A ball screw's end carries a belt pulley and, above it, a safety brake of 0.24 N m; we need the stand that holds the brake over the pulley. From the bracket's top, on the screw's axis: a square cap, 34 mm wide, reaches 7.1 mm up, the 26 mm pulley runs from 15.8 to 31.3, its belt leaves to the rear, and the brake's face belongs at 42. The brake has four M3 clearance holes on a 30 mm square, and a 6 mm shaft passes into it. The bracket offers M4 threads at (24.75, -11) and (-24.75, 11), and 4 mm dowels at (24.75, 11) and (-24.75, -11). A cover is 30.4 mm away on the left. It must return to its place after service; 200 a year.

Torque is trivial here: 0.24 N m on screws 54 mm apart is under 5 N. The shape follows from the room for belt and pulley.

A block of 59 x 38 x 42 mm gets a tunnel from front to back, 40 mm wide and 35.5 high. It clears the cap by 3 mm a side and the pulley's top by 4.2, and the belt leaves through the open end. The 6.5 mm roof carries the brake on four M3 threads, with a 14 mm bore for the shaft.

The side walls are 9.5 mm thick, because the M4 screws run down through their full height; that leaves 2.5 mm beside each 4.5 mm hole. One dowel gets a round hole and the other a slot towards it, so the brake returns to the screw's axis.

It is milled from 6061-T6 bar. The long holes are drilled from both ends, so that they don't wander. It is anodised, with threads and dowel seats masked.

The part in OpenSCAD (millimetres):

```openscad
// Brake mount.

$fn = 96;

CLEAR_M4 = 4.5;
DOWEL_TRAVEL = 1;
DOWEL_SLIP = [4.02, 8];  // diameter, depth
EDGE_BREAK = 0.4;
CORNER_R = 3;
BRAKE_HOLES = 30;
BRAKE_MOUNT = [59, 38, 42];
BRAKE_TUNNEL = [40, 35.5];
BRAKE_FEET = [49.5, 22];
BRAKE_MOUNT_BORE = 14;
eps = 0.01;

wide = BRAKE_MOUNT[0];
long = BRAKE_MOUNT[1];
high = BRAKE_MOUNT[2];

BRAKE_MOUNT_SCREWS = [for (a = [-1, 1]) [a * BRAKE_FEET[0] / 2, -a * BRAKE_FEET[1] / 2]];
BRAKE_DOWELS = [for (a = [-1, 1]) [a * BRAKE_FEET[0] / 2, a * BRAKE_FEET[1] / 2]];

// The corners of a bolt square.
function square_of(side) = [for (x = [-1, 1], y = [-1, 1]) [x * side / 2, y * side / 2]];

// Holes from the underside up.
module drill(spots, d, depth) {
    for (spot = spots)
        translate([spot[0], spot[1], -eps])
            cylinder(d = d, h = depth + eps);
}

// A dowel's seat that leaves it free one way.
module dowel_slot(spot, along, width = DOWEL_SLIP[0], travel = DOWEL_TRAVEL) {
    translate([spot[0], spot[1], -eps])
        rotate([0, 0, atan2(along[1], along[0])])
            linear_extrude(DOWEL_SLIP[1] + eps)
                hull()
                    for (x = [-travel / 2, travel / 2])
                        translate([x, 0])
                            circle(d = width);
}

module outline(inset = 0) {
    offset(r = CORNER_R - inset)
        square([wide - 2 * CORNER_R, long - 2 * CORNER_R], center = true);
}

// The block, with the outlines of its top and bottom chamfered.
module block() {
    hull() {
        linear_extrude(high)
            outline(EDGE_BREAK);
        translate([0, 0, EDGE_BREAK])
            linear_extrude(high - 2 * EDGE_BREAK)
                outline();
    }
}

difference() {
    block();
    drill([[0, 0]], BRAKE_MOUNT_BORE, high + eps);
    translate([-BRAKE_TUNNEL[0] / 2, -long / 2 - eps, -eps])
        cube([BRAKE_TUNNEL[0], long + 2 * eps, BRAKE_TUNNEL[1] + eps]);
    drill(square_of(BRAKE_HOLES), 3, high + eps);  // M3 through
    drill(BRAKE_MOUNT_SCREWS, CLEAR_M4, high + eps);
    drill([BRAKE_DOWELS[0]], DOWEL_SLIP[0], DOWEL_SLIP[1]);
    dowel_slot(BRAKE_DOWELS[1], BRAKE_FEET);
}
```
